Both ends of a drive belt have to be fixed under a carriage. The belt is 50 mm wide with a 10 mm pitch. It has two rows of round-topped teeth, slanted 30° and half a pitch apart, 3.7 mm high and 5.9 wide, under a 2.3 mm back. One end pulls with up to 8.4 kN, the other with 5.75 kN; the carriage takes the difference, at most 4.3 kN.

Datum: the middle of the carriage's screws, and the underside of a flat pad that closes the joint from above. Twelve M6 screws come down at ±25, ±55 and ±82.5 along and ±34.5 across. Four 5 mm pins, 30 long, go up into the carriage at ±40 along and ±34.5 across, and end 22.5 mm above the datum. The pad is 4 mm thick, and its own six M4 screws are at -69, 10 and 100 along and ±34.5 across. The carriage ends at -90. The beam's top is 34 mm below the datum, and a passage 86 mm wide is free.

The fitter must be able to lay the belt in from above before the carriage is on. Yearly quantity: 200.

The pull sets the length. I give the stronger end twelve teeth, 8.4 kN / 12 = 700 N each, and the other eight, 720 N each. Twenty pitches make a bar 200 mm long, starting level with the carriage's end.

It is milled from 6061-T6, 84 mm wide. Two rows of slanted grooves match the belt, with 0.15 mm of play round each tooth. The bed for the back is only 1.9 mm deep, so the pad squeezes the 2.3 mm back by 0.4 mm and friction helps the teeth.

The bar is 30 mm thick, 4 mm less than the space above the beam. An arch beneath leaves two feet, on which it stands on the beam while the belt is laid in. Six M4 threads hold the pad until the carriage arrives, and the twelve M6 screws then lift the bar clear.

Four reamed holes take 5 mm pins to the carriage. If they carried all 4.3 kN, the shear would be 55 MPa. They would also bend, as they stand free for 5 mm through the pad and the carriage's lead-in: 1075 N x 2.5 mm on each makes about 220 MPa, which a hardened pin bears.

CAD program (CadQuery, mm):

```python
"""Belt clamp. Holds both ends of the belt; z = 0 is the face that meets the pad."""

from math import cos, radians, tan
import cadquery as cq

TAP_DRILL = {4: 3.3, 5: 4.2, 6: 5, 8: 6.8}
TAP_ROOM = 3  # drilled beyond a blind thread
REAM_ROOM = 1  # drilled beyond a reamed seat
REAM_STOCK = 0.2
DOWEL_FIT = 0.02
BELT_W, BELT_PITCH, BELT_TEETH = 50, 10, 241
HELIX = 30
SLANT = tan(radians(HELIX))
BELT_BACK, BELT_TOOTH_H, BELT_TOOTH_W = 2.3, 3.7, 5.9  # round-topped teeth, their width taken along the belt
TOOTH_PLAY = 0.15
GROOVE_R = BELT_TOOTH_W / 2 + TOOTH_PLAY
END_T = 15
BUFFER_L = 20
HEAD = 120
DRIVE_X = -END_T - HEAD / 2
PLATE_L = 370
PLATE_T = 24
PLATE_Z = 133
CARRIAGE_X = BUFFER_L + PLATE_L / 2
CHANNEL_H = 5
CLAMP_X = -95
CLAMP_TEETH = (12, 8)  # of the belt's end from the drive, which takes the higher pull, and of that from the idler
CLAMP_FROM, CLAMP_L = -PLATE_L / 2 - CLAMP_X, sum(CLAMP_TEETH) * BELT_PITCH
CLAMP_MIDDLE = CLAMP_FROM + CLAMP_L / 2
CLAMP_W, CLAMP_T, CLAMP_R = 84, 30, 2
CLAMP_ARCH_W, CLAMP_ARCH_H = 54, 10  # leaves two feet, on which it stands on the beam while the belt is laid in
CLAMP_ROW = 34.5
CLAMP_SCREWS = [(side * x, row * CLAMP_ROW) for side in (-1, 1) for x in (25, 55, 82.5) for row in (-1, 1)]
CLAMP_PINS = [(x, row * CLAMP_ROW) for x in (-40, 40) for row in (-1, 1)]
CLAMP_THREAD = 16
CLAMP_PIN_D, CLAMP_PIN_L, CLAMP_PIN_SUNK = 5, 30, 0.5
CLAMP_PIN_SEAT = CLAMP_PIN_D - DOWEL_FIT
CLAMP_SQUEEZE = 0.4  # of the belt's back, more than its thickness strays
CLAMP_BED_W, CLAMP_BED = BELT_W + 1, BELT_BACK - CLAMP_SQUEEZE
CLAMP_GROOVE_W = round(2 * GROOVE_R * cos(radians(HELIX)), 1)  # the tooth with its play, measured square to the tooth
CLAMP_GROOVE_H, CLAMP_GROOVE_R, CLAMP_GROOVE_L = BELT_BACK + BELT_TOOTH_H + TOOTH_PLAY, 2.5, 36
PAD_T = 4
PAD_SCREWS = [(x, row * CLAMP_ROW) for x in (-69, 10, 100) for row in (-1, 1)]  # hold the joint shut until the carriage is on
PAD_THREAD = 11
CLAMP_Z = PLATE_Z + CHANNEL_H - PAD_T
CLAMP_PIN_DEPTH = CLAMP_PIN_L + CLAMP_PIN_SUNK - (PLATE_Z + PLATE_T - CLAMP_Z)
UPWARD = (True, True, False)


def stepped_hole(body, places, d, depth, pilot_d, pilot_depth):
    return body.pushPoints(places).hole(d, depth).pushPoints(places).hole(pilot_d, pilot_depth)


def tapped_hole(body, places, d, depth):
    return stepped_hole(body, places, d, depth, TAP_DRILL[d], depth + TAP_ROOM)


def ream_drill(d):
    return round(d - REAM_STOCK, 1)


def reamed_hole(body, places, d, depth):
    return stepped_hole(body, places, d, depth, ream_drill(d), depth + REAM_ROOM)


def clamp_grooves(row):
    """The middle of each groove under one row (-1 or 1) of the belt's teeth."""
    lean = BELT_W / 2 * SLANT
    first = DRIVE_X - CARRIAGE_X - CLAMP_X + lean / 2 + (row < 0) * BELT_PITCH / 2
    places = [first + k * BELT_PITCH for k in range(BELT_TEETH)]
    return [(x, row * BELT_W / 4) for x in places if abs(x - CLAMP_MIDDLE) < (CLAMP_L + lean + BELT_TOOTH_W) / 2]


groove = cq.Workplane("XY").box(CLAMP_GROOVE_W, CLAMP_GROOVE_L, 2 * CLAMP_GROOVE_H).edges().fillet(CLAMP_GROOVE_R)

arch = (
    cq.Workplane("XY")
    .box(CLAMP_L, CLAMP_ARCH_W, CLAMP_ARCH_H, centered=UPWARD)
    .translate((CLAMP_MIDDLE, 0, -CLAMP_T))
)
bed = (
    cq.Workplane("XY")
    .box(CLAMP_L, CLAMP_BED_W, CLAMP_BED, centered=UPWARD)
    .translate((CLAMP_MIDDLE, 0, -CLAMP_BED))
)
clamp = (
    cq.Workplane("XY")
    .box(CLAMP_L, CLAMP_W, CLAMP_T, centered=UPWARD)
    .edges("|Z")
    .fillet(CLAMP_R)
    .translate((CLAMP_MIDDLE, 0, -CLAMP_T))
    .cut(arch)
    .cut(bed)
)
for row in (-1, 1):
    slanted = groove.rotate((0, 0, 0), (0, 0, 1), -row * HELIX).val()
    clamp = clamp.pushPoints(clamp_grooves(row)).eachpoint(lambda loc: slanted.moved(loc), combine="cut")
clamp = tapped_hole(clamp, CLAMP_SCREWS, 6, CLAMP_THREAD)
clamp = tapped_hole(clamp, PAD_SCREWS, 4, PAD_THREAD)
clamp = reamed_hole(clamp, CLAMP_PINS, CLAMP_PIN_SEAT, CLAMP_PIN_DEPTH)

result = clamp
```
